Each of a waitress-shaped robot's two arms needs a forearm with its hand, 1,200 a year in all, as a smooth cover for the steel tube that carries the trays; the cover itself takes only knocks and wiping. Measured forward from the tube's upright part and up from the axis of its level part, the tube is 20 mm square, bends at 60 mm radius and ends 290 forward; 12 mm posts rise from it at 184 and 272 forward, each to its own cross rail, whose underside is 21 up, and two 3 mm cables leave sideways, one each way, 236 forward and 5 down. The upper arm, 66 wide with a 4 mm wall, meets it on a plane through the point 14 forward and 6 up, sloping down to the rear at 35 degrees; a bracket stands 50 to the outside, a sensor under the front rail 39 to the inside, and dishes pass 48 below.

The tube is bent, so no one-piece sleeve slides over it. The cover therefore ends at the elbow: this piece goes on from the front and the upper arm from above.

PA6, rotationally moulded with a 4 mm wall, gives a hollow, closed hand from a simple split mould. It can also be welded to the upper arm. At the elbow the outer half of the wall is cut away, leaving a 2 mm tongue, 4 mm high, that lines up the two pieces for welding and sanding before paint.

The hand is 66 wide and 38 high, which leaves 5 mm above and below the tube. Its top is 19 mm up, 2 under the rails.

Two 16 mm holes pass the posts with 2 mm all round for rubber grommets, so the moulding's error never reaches the rails. A 9 mm hole through both sides lets the cables out. The shape is symmetrical, so one mould serves left and right.

The model, in CadQuery:

```python
"""Forearm of the left arm, drawn where it stands on the robot: forward is -Y, and the tube's axis runs down at x = 179, y = 4 and level at z = 895."""

import math
from itertools import accumulate
import cadquery as cq
from cadquery import Vector

WALL = 4
MID_Y = 4  # the axis of the tube's upright part
RING = 40  # points round a section
SHOULDER_ROWS = [(112, 1071, 112, 1219, 45), (130, 1064, 134, 1226, 52), (138, 1064, 152, 1226, 52), (142, 1063, 180, 1219, 53), (145, 1060, 202, 1198, 54),
                 (146, 1055, 211, 1160, 54), (146, 1048, 213, 1105, 51), (146, 1020, 213, 1030, 46), (146, 975, 212, 975, 42)]
FOREARM_ROWS = [(-38, 945, 45, 925, 33, 2.2), (-42, 932, 38, 888, 33, 2.2), (-51, 926, 10, 866, 33, 2.2), (-66, 923, -40, 862, 32, 2.2),
                (-100, 919, -100, 865, 31, 2.2),
                (-155, 914, -155, 870, 29, 2.4), (-210, 914, -210, 875, 28, 2.6), (-255, 914, -255, 876, 33, 2.6), (-280, 914, -280, 876, 33, 2.6)]
ARM_X = 179
ARM_FULL = 2.3
HAND_TIP = 34
ELBOW_TILT, LAP = 35, 4  # a half-lap seam lets the tube in; it is welded and dressed before the arm is painted
ELBOW = cq.Plane(origin=(ARM_X, -10, 901), xDir=(1, 0, 0),
                 normal=(0, math.sin(math.radians(ELBOW_TILT)), math.cos(math.radians(ELBOW_TILT))))
RAIL_Y = ((-180, -268), (-250, -380))  # the posts stand at the first pair; the second is not used here
PAD_Y = -232
PAD_HOLE_Z = 890
CORE_Z = 895
SPACER_HOLE = 16
ARM_CABLE_HOLE = 9  # through both sides of the hand


def smooth(rows, step):
    """Rows at even steps, on curves that pass through the given ones and never overshoot them."""
    gaps = [max(abs(v - u) for u, v in zip(a, b)) for a, b in zip(rows, rows[1:])]
    rates = [[(v - u) / h for u, v in zip(a, b)] for a, b, h in zip(rows, rows[1:], gaps)]
    slopes = [rates[0], *([2 * p * q / (p + q) if p * q > 0 else 0 for p, q in zip(a, b)] for a, b in zip(rates, rates[1:])), rates[-1]]
    marks = [0, *accumulate(gaps)]
    count = round(marks[-1] / step)
    out = []
    for s in (marks[-1] * i / count for i in range(count + 1)):
        k = min(sum(s >= m for m in marks[1:]), len(gaps) - 1)
        t, h = (s - marks[k]) / gaps[k], gaps[k]
        out.append([(1 + 2 * t) * (1 - t) ** 2 * a + t * (1 - t) ** 2 * h * p + t * t * (3 - 2 * t) * b + t * t * (t - 1) * h * q
                    for a, b, p, q in zip(rows[k], rows[k + 1], slopes[k], slopes[k + 1])])
    return out


def oval(centre, side, ahead, behind, n_ahead, n_behind):
    """A section's points, from the back round; n is 2 for an ellipse and more for a fuller shape."""
    points = []
    for k in range(RING):
        c, s = math.sin(2 * math.pi * k / RING), -math.cos(2 * math.pi * k / RING)
        n = n_ahead if s > 0 else n_behind
        r = (abs(c) ** n + abs(s) ** n) ** (-1 / n)
        points.append(centre + side * (r * c) + (ahead if s > 0 else behind) * (r * abs(s)))
    return points


def arm_rings():
    """Sections of the left arm: out of the shoulder, down, round the elbow, and forward to the domed hand."""
    rows = [(xi, zi, xo, zo, MID_Y - d, (zi + zo) / 2, MID_Y + d, (zi + zo) / 2, ARM_FULL) for xi, zi, xo, zo, d in SHOULDER_ROWS]
    rows += [(ARM_X - w, (za + zb) / 2, ARM_X + w, (za + zb) / 2, ya, za, yb, zb, n) for ya, za, yb, zb, w, n in FOREARM_ROWS]
    rings = []
    for xi, zi, xo, zo, ya, za, yb, zb, n in smooth(rows, 12):
        centre, ahead = Vector(xi + xo, ya + yb, zi + zo) * 0.5, Vector(0, ya - yb, za - zb) * 0.5
        rings.append(oval(centre, Vector(xo - xi, 0, zo - zi) * 0.5, ahead, ahead * -1, n, n))
    dome = map(math.radians, (18, 34, 48, 60, 70, 79, 86))
    return rings + [[centre + (p - centre) * math.cos(a) - Vector(0, HAND_TIP * math.sin(a), 0) for p in rings[-1]] for a in dome]


def inset_rings(rings, inset):
    """The same sections, moved in square to the surface; the two end ones stay flat."""
    out = []
    for i, ring in enumerate(rings):
        before, after = rings[max(i - 1, 0)], rings[min(i + 1, len(rings) - 1)]
        normals = [(ring[(k + 1) % RING] - ring[k - 1]).cross(after[k] - before[k]).normalized() for k in range(RING)]
        way = math.copysign(inset, normals[0].dot(ring[RING // 2] - ring[0]))
        moved = [p + n * way for p, n in zip(ring, normals)]
        if i in (0, len(rings) - 1):
            axis = (ring[1] - ring[0]).cross(ring[RING // 3] - ring[0]).normalized()
            level = sum(p.dot(axis) for p in moved) / RING
            moved = [p + axis * (level - p.dot(axis)) for p in moved]
        out.append(moved)
    return out


def skin(rings, inset):
    """One smooth solid lofted through the sections."""
    rings = inset_rings(rings, inset) if inset else rings
    side = cq.Face.makeSplineApprox([r + r[:1] for r in rings], tol=0.08, minDeg=3, maxDeg=3)
    ends = [cq.Face.makeFromWires(cq.Wire.assembleEdges([e])) for e in side.Edges() if e.IsClosed()]
    return cq.Solid.makeSolid(cq.Shell.makeShell([side, *ends]))


def in_arcs(sketch, points):
    """A closed outline through a section's points, as a router cuts it."""
    sketch = sketch.moveTo(*points[0])
    for k in range(0, RING, 2):
        sketch = sketch.threePointArc(points[k + 1], points[(k + 2) % RING])
    return sketch.close()


def lap_outline():
    """The middle of the wall at the elbow, in the seam's plane."""
    section = cq.Workplane(ELBOW, obj=skin(arm_rings(), WALL / 2)).section(LAP / 2)
    middle = section.faces().val().outerWire()
    return [ELBOW.toLocalCoords(middle.positionAt(k / RING)).toTuple()[:2] for k in range(RING)]


SPACER_HOLES = [(ARM_X, y) for y in RAIL_Y[0]]

arm = cq.Workplane(obj=skin(arm_rings(), 0)).cut(cq.Workplane(obj=skin(arm_rings(), WALL)))

# the forearm ends at the elbow, with the outer half of its wall cut back for the lap
arm = arm.cut(cq.Workplane(ELBOW).workplane(offset=LAP).rect(1000, 1000).extrude(1000))
arm = arm.cut(in_arcs(cq.Workplane(ELBOW).rect(ARM_X, ARM_X), lap_outline()).extrude(2 * LAP))

# holes in the hand
arm = arm.cut(cq.Workplane("XY", origin=(0, 0, CORE_Z)).pushPoints(SPACER_HOLES).circle(SPACER_HOLE / 2).extrude(25))
arm = arm.cut(cq.Workplane("YZ", origin=(ARM_X, PAD_Y, PAD_HOLE_Z)).circle(ARM_CABLE_HOLE / 2).extrude(40, both=True))

result = arm
```
